Design a gripper jaw, 1,600 a year, at most 15 g. Datum: middle of the outer face's lower edge; X inward, Z up.

It slides 5 mm on greased 5 h5 rods at Y = ±9, Z = 12. An identical jaw faces it, turned half a turn about Z; outer faces are 34 mm apart open, 24 closed.

Midway, a hardened slider (11.8 wide, 8 high) rises 8.66 mm from Z = 4.5 to close them. Its +Y side has a pad at Y = 4.06, a land at 4.46 lying 1.4 to 5.9 mm past the middle, and a 3.12 mm rib up to 5.56. Open, the rib crosses X = 17.6 at Z = 4.5, leaning 30° towards the outer face. An 8 mm piston rod follows the slider.

Fingers 10 mm wide take M4 screws at Z = 4 and 12, and press with 75 N, 50 mm below. The land presses with 115 N. The sole takes one more M4 screw, 5 mm deep, at X = 12, Y = 8.5. Ceiling: Z = 20.5.

The finger's 62 mm lever to the rods calls for a long bearing, but the closed jaws span only 24 mm. An L solves it: a 6 mm plate for the finger, and an 18 mm arm that passes the slider and meets the other plate on closing.

Steel would weigh about 31 g, so I mill it from 7075 and hard anodise it. The bores are reamed 5.07 mm, which leaves 0.03 to 0.05 mm of play once coated.

The rib runs in a 3.2 mm groove. Its roots are rounded, 0.75 mm under the closing flank, because that corner also carries the shoe. When open, the arm ends 1 mm past the middle, short of the slider's land. A shoe 4 mm long carries the guide face on, and a pocket in the plate receives the other jaw's shoe. The bore is 5.2 mm along the shoe, so the rod can't pry it.

The finger sits in a slot 1 mm deep.

CAD program (CadQuery, mm):

```python
"""Jaw. Origin: the middle of the outer face's lower edge. The arm lies at the rear and points along +x."""

from math import cos, radians, tan
import cadquery as cq

HEIGHT = 35                     # from the jaws' soles to the top of the gripper's body, from which the drops are measured
DEPTH = 25                      # jaw, front to rear
EDGE = 0.3                      # broken edges and lead-ins
M4 = 4
M4_CORE = 3.3
M4_SINK = 4.6                   # countersink at a thread's mouth
DRILL_POINT = 140
WEDGE_ANGLE = 30                # ribs and grooves against the vertical
SLOPE = tan(radians(WEDGE_ANGLE))  # jaw travel for each mm of the slider; up closes the jaws
CHANNEL = 34                    # between the legs of the gripper's body, which stop the opening jaws
ROD_PITCH = 18
ROD_DROP = 23                   # below the top
COAT = 0.04
JAW_HEIGHT = 20
PLATE = 6                       # cross plate, the short bearing
ARM = 18                        # long bearing
ARM_FACE = 4.1                  # inner face from the middle plane; an 8 mm piston rod passes between the arms
ROD_BORE = 5.07                 # reamed H7: 0.03 to 0.05 of play once anodised
FINGER_SLOT, FINGER_SLOT_DEPTH = 10, 1  # 10 G8 finger seat
FINGER_SLOT_CUT = FINGER_SLOT + 0.02 + COAT  # its width is gauged to G8 once anodised
FINGER_DROPS = (23, 31)         # M4 finger threads below the top; screws go in 5 at most
SOLE_X, SOLE_PITCH = 12, 17     # one more M4 in each sole, the two in line when closed
SOLE_THREAD, SOLE_DRILL = 5, 7
GROOVE = 3.2                    # wedge groove
GROOVE_DEPTH = 1.55
GROOVE_ROOT = 0.5               # radius under the opening flank
CLOSING_ROOT = 0.75             # radius under the closing flank, which also carries the shoe
RUN_OUT_Z, RUN_OUT = 14, 0.3    # below this height the closing flank falls away by as much as a gripping jaw cocks, so the rib bears along it and spares its thin tip
GREASE, GREASE_DEPTH = 0.8, 0.36  # closed vee groove that stores grease under the slider's pad
GREASE_OFFSET = -4.7            # beside the wedge groove's middle, well clear of the opening flank
GREASE_Z = (8.5, 11.5)
BANK = 2.9                      # from the groove to the sunk face on which the slider's land runs
TIP = 0.3                       # land where a slanted flank runs out
SHOE = 4                        # carries the sunk face on past the arm's end, lying between slider and rod
SHOE_Z, SHOE_BACK = (8.5, 12.5), 8  # its underside and top, and its back from the middle plane
SHOE_CORNER, SHOE_ROOT = 0.6, 0.5
SHOE_BORE = 5.2                 # keeps the shoe off the rod, so a cocked jaw bears in its arm and doesn't pry the shoe
POCKET_GAP = (0.6, 0.9)         # in the cross plate, beside and above the other jaw's shoe
POCKET_DEPTH, POCKET_RADIUS = SHOE + 0.2, 1.5
SLIDER_DROP = 30.5              # underside below the top, jaws open
LAND = 0.4                      # the land stands so far above the pad, and the jaw's face is sunk as far
RIB_X = 0.6                     # middle of the rear rib at the underside
SLIDING_EDGE = 0.15             # tumbled radius round pads and lands, and at the jaw's edge that the land passes
ROD_Z = HEIGHT - ROD_DROP
FINGER_Z = [HEIGHT - drop for drop in FINGER_DROPS]
SLIDER_LOW = HEIGHT - SLIDER_DROP
GROOVE_X = CHANNEL / 2 + RIB_X + SLIDER_LOW * SLOPE  # middle of the groove at the sole, from the jaw's outer face


def flank(x0, offset, z):
    """The point (x, z) on a slanted flank that lies offset beside the line through (x0, 0)."""
    return (x0 + offset / cos(radians(WEDGE_ANGLE)) - z * SLOPE, z)


def shoe_section(face):
    """Corners (y, z) of the guide shoe, from its inner face at y = face."""
    low, high = SHOE_Z
    return [(face, low), (SHOE_BACK - SHOE_CORNER, low), (SHOE_BACK, low + SHOE_CORNER), (SHOE_BACK, high), (face, high)]


RUN_OUT_X, RUN_OUT_SLOPE = flank(GROOVE_X, GROOVE / 2, RUN_OUT_Z)[0], tan(radians(WEDGE_ANGLE + RUN_OUT))
JAW_TIP_Z = RUN_OUT_Z - (ARM - TIP - RUN_OUT_X) / RUN_OUT_SLOPE
POCKET_MIDDLE = (-(ARM_FACE + SHOE_BACK) / 2, sum(SHOE_Z) / 2)
POCKET = (SHOE_BACK - ARM_FACE + 2 * POCKET_GAP[0], SHOE_Z[1] - SHOE_Z[0] + 2 * POCKET_GAP[1])
MOUTH_START, MOUTH_ARC = -60, 170  # the long bore's mouth is chamfered from here through this arc, clear of the shoe

rear = cq.Plane.named("XZ", origin=(0, DEPTH / 2, 0))
inner = cq.Plane.named("XZ", origin=(0, ARM_FACE, 0))

# Cross plate and arm
plate, arm = [
    cq.Workplane(rear).rect(length, JAW_HEIGHT, centered=False).extrude(depth).edges("|Y").chamfer(EDGE)
    for length, depth in ((PLATE, DEPTH), (ARM, DEPTH / 2 - ARM_FACE))
]
jaw = plate.union(arm).faces("<Y or >Y").edges().chamfer(EDGE)

# Guide shoe
shoe = cq.Workplane("YZ", origin=(ARM, 0, 0)).polyline(shoe_section(ARM_FACE)).close().extrude(SHOE)
jaw = (
    jaw.union(shoe)
    .edges(cq.selectors.BoxSelector(
        (ARM - TIP, ARM_FACE + TIP, SHOE_Z[0] - TIP),
        (ARM + TIP, SHOE_BACK + TIP, SHOE_Z[1] + TIP),
    ))
    .fillet(SHOE_ROOT)
)

# Sunk face for the slider's land, over the arm's corner and the shoe
sunk = (
    cq.Workplane(inner)
    .polyline([
        flank(GROOVE_X, GROOVE / 2 + BANK, 0),
        (2 * ARM, JAW_HEIGHT),
        flank(GROOVE_X, GROOVE / 2 + BANK, JAW_HEIGHT),
    ])
    .close()
    .extrude(-LAND)
)
jaw = jaw.cut(sunk).faces(">X").edges().chamfer(EDGE)
jaw = jaw.edges(
    cq.selectors.NearestToPointSelector((ARM, ARM_FACE + LAND, (SHOE_Z[1] + JAW_HEIGHT) / 2))
).fillet(SLIDING_EDGE)

# Grease groove
grease = (
    cq.Workplane("ZX", origin=(0, ARM_FACE, 0))
    .center(*flank(GROOVE_X, GREASE_OFFSET, sum(GREASE_Z) / 2)[::-1])
    .slot2D((GREASE_Z[1] - GREASE_Z[0]) / cos(radians(WEDGE_ANGLE)) + GREASE, GREASE, -WEDGE_ANGLE)
    .extrude(GREASE_DEPTH, taper=45)
)
jaw = jaw.cut(grease)

# Wedge groove, with rounded roots and the closing flank's run-out
below, above = -GROOVE, JAW_HEIGHT + GROOVE
groove = (
    cq.Workplane(inner)
    .polyline([
        flank(GROOVE_X, -GROOVE / 2, below),
        (ARM + SHOE, below),
        (ARM + SHOE, JAW_TIP_Z),
        (ARM - TIP, JAW_TIP_Z),
        (RUN_OUT_X, RUN_OUT_Z),
        flank(GROOVE_X, GROOVE / 2, above),
        flank(GROOVE_X, -GROOVE / 2, above),
    ])
    .close()
    .extrude(-GROOVE_DEPTH)
)
groove = (
    groove.faces(">Y").edges()
    .filter(lambda e: JAW_TIP_Z - TIP < e.Center().z < JAW_HEIGHT and e.Length() < JAW_HEIGHT)
    .fillet(CLOSING_ROOT)
)
groove = groove.edges(
    cq.selectors.NearestToPointSelector(
        (flank(GROOVE_X, -GROOVE / 2, JAW_HEIGHT / 2)[0], ARM_FACE + GROOVE_DEPTH, JAW_HEIGHT / 2)
    )
).fillet(GROOVE_ROOT)
jaw = jaw.cut(groove)

# Bearing bores, with a lead-in at each mouth
for y, length in ((ROD_PITCH / 2, ARM + SHOE), (-ROD_PITCH / 2, PLATE)):
    bore = (
        cq.Workplane("XY", origin=(0, y, ROD_Z))
        .polyline([
            (0, 0),
            (0, ROD_BORE / 2 + EDGE),
            (EDGE, ROD_BORE / 2),
            (length - EDGE, ROD_BORE / 2),
            (length, ROD_BORE / 2 + EDGE),
            (length, 0),
        ])
        .close()
        .revolve(360, (0, 0, 0), (1, 0, 0))
    )
    jaw = jaw.cut(bore)
mouth = (
    cq.Workplane("XY", origin=(ARM, ROD_PITCH / 2, ROD_Z))
    .transformed(rotate=(MOUTH_START, 0, 0))
    .polyline([(0, ROD_BORE / 2 + EDGE), (-2 * EDGE, ROD_BORE / 2 - EDGE), (0, ROD_BORE / 2 - EDGE)])
    .close()
    .revolve(MOUTH_ARC, (0, 0, 0), (1, 0, 0))
)
jaw = jaw.cut(mouth)

# Relief along the shoe, running out into the long bearing with a radius
relief = (
    cq.Workplane("YZ", origin=(ARM - GROOVE_ROOT, ROD_PITCH / 2, ROD_Z))
    .circle(SHOE_BORE / 2)
    .extrude(SHOE + GROOVE_ROOT)
    .faces("<X").edges()
    .fillet(GROOVE_ROOT)
)
jaw = jaw.cut(relief)

# Pocket for the other jaw's shoe
pocket = (
    cq.Workplane("YZ", origin=(PLATE, 0, 0))
    .center(*POCKET_MIDDLE)
    .rect(*POCKET)
    .extrude(-POCKET_DEPTH)
    .edges("|X")
    .fillet(POCKET_RADIUS)
)
jaw = jaw.cut(pocket)

# Finger slot and threads
jaw = jaw.cut(
    cq.Workplane("XY").box(FINGER_SLOT_DEPTH, FINGER_SLOT_CUT, JAW_HEIGHT, centered=(False, True, False))
)
jaw = (
    jaw.copyWorkplane(cq.Workplane("ZY", origin=(FINGER_SLOT_DEPTH, 0, 0)))
    .pushPoints([(z, 0) for z in FINGER_Z])
    .cskHole(M4, M4_SINK, 90, PLATE)
)

# Thread in the sole
jaw = (
    jaw.copyWorkplane(cq.Workplane("YX"))
    .pushPoints([(SOLE_PITCH / 2, SOLE_X)])
    .cskHole(M4, M4_SINK, 90, SOLE_THREAD)
)
drill = (
    cq.Workplane("XZ", origin=(SOLE_X, SOLE_PITCH / 2, 0))
    .polyline([
        (0, 0),
        (M4_CORE / 2, 0),
        (M4_CORE / 2, SOLE_DRILL),
        (0, SOLE_DRILL + M4_CORE / 2 / tan(radians(DRILL_POINT / 2))),
    ])
    .close()
    .revolve(360, (0, 0, 0), (0, 1, 0))
)
jaw = jaw.cut(drill)

result = jaw
```
